Please design the drive nut for our instrument's three small hand-turned slides. One pattern must fit all of them.

It runs on a stainless M6 x 1 screw and moves an aluminium carriage. The carriage has a reamed 9 mm seat for it, on the screw's axis and open at the end face. The seat can be made as deep as the nut needs, up to 24 mm: any deeper, it would break into a spring's pocket in the middle of the upright slide's carriage. The nut must not stand out of the end face, since that face stops against an end block.

The upright slide loads it most: about 9 N of weight and 11 N of friction, so 20 N along the screw as it rises. The nut must neither turn nor creep in its seat.

The slides work in a clean room at 15 to 35 °C, and the thread gets only a thin film of grease. With three in each instrument, we need 600 a year.

A plain threaded sleeve is enough for 20 N. I turn it from brass C360, which cuts cleanly and runs well on a stainless screw with little grease.

The nut is 16 mm long, so 16 turns of thread share the load. Each turn has about 9 mm² of flank, which gives 20 / (16 x 9) = 0.14 MPa, a low pressure for a thread that is nearly dry. It stays well within the 24 mm available and sits flush with the carriage's end.

The outside is 8.96 mm, 0.04 mm under the seat, and is bonded in with retaining compound. Only 1.5 mm of wall surrounds the thread, and a press fit could squeeze it tight on the screw. The bond covers about 420 mm², so 20 N puts only 0.05 MPa on it. No flange or cross screw is needed.

Both outer edges have 0.5 mm chamfers, so the nut enters its seat easily either way round.

The part in CadQuery (millimetres):

```python
"""Slide nut."""

import cadquery as cq

screw = 6
nut = (9, 16)
RUN = 0.04
CHAMFER = 0.5

result = (
    cq.Workplane("XY")
    .circle((nut[0] - RUN) / 2)
    .extrude(nut[1])
    .edges("%CIRCLE")
    .chamfer(CHAMFER)
    .faces(">Z")
    .workplane(origin=(0, 0, 0))
    .hole(screw)
)
```
